A safety fence hangs from a robot's beam, and its top frame has two side members, 120 a year in all. Both must be the same piece.

Measure from the member's middle. The fence is 1,510 mm deep. Cross members, 40 mm square, are welded between the two sides at their ends. At the rear a 50 x 100 mm hanging post is welded on top, over the last 100 mm. A brace lands on top too, on one side 1,350 mm ahead of the post's front face, on the other only 480 mm.

Underneath lies the fence's aluminium top rail, 40 mm wide, with M8 threads at 0 and ±500 mm that start 10 mm below its top. Bolts can only come from above.

Load: 35 kg of fence spread along the member, and 5 kg of door at the front end. Yellow paint, indoors.

The side with the short brace decides, since 930 mm of it hangs free. Its fence and door bend it with 9.81 x (21.6 x 0.465 + 5 x 0.93) = 144 N m at the brace's foot. A square tube of 40 x 40 x 2.5 mm has a section modulus of 4,100 mm³, so it sees 35 MPa.

S235 tube is sawn square to 1,510 mm and welds readily to post, brace and cross members. It is as wide as the rail below, so nothing sticks out.

The bolts go down through three pairs of holes, at 0 and ±500 mm. The top wall has 14 mm holes that let the heads and the key through; the bottom wall has 9 mm holes on which the heads bear. Clamping then squeezes only one wall. With the heads on top, tightening would pull the tube flat.

CAD program (CadQuery, mm):

```python
"""Frame side."""

import cadquery as cq

CLEAR = {3: 3.4, 4: 4.5, 5: 5.5, 6: 6.6, 8: 9, 10: 11, 12: 13.5, 16: 17.5, 20: 22}
CAP_HEAD = {3: 5.5, 4: 7, 5: 8.5, 6: 10, 8: 13, 10: 16, 12: 18, 16: 24, 20: 30}
GUARD_Y = (-1450, 60)
BAR = 40

SIDE_HANG = [-500, 0, 500]
BAR_TUBE = (BAR, BAR, 2.5, 5)
length = GUARD_Y[1] - GUARD_Y[0]
holes = [(x, 0) for x in SIDE_HANG]

w, h, wall, r = BAR_TUBE
bore = cq.Workplane("XY").box(length, w - 2 * wall, h - 2 * wall).edges("|X").fillet(r - wall)

result = (
    cq.Workplane("XY")
    .box(length, w, h)
    .edges("|X")
    .fillet(r)
    .cut(bore)
    .copyWorkplane(cq.Workplane("XY"))
    .pushPoints(holes)
    .circle((CAP_HEAD[8] + 1) / 2)
    .cutBlind(BAR)  # the heads bear on the lower wall
    .copyWorkplane(cq.Workplane("XY"))
    .pushPoints(holes)
    .circle(CLEAR[8] / 2)
    .cutBlind(-BAR)
)
```
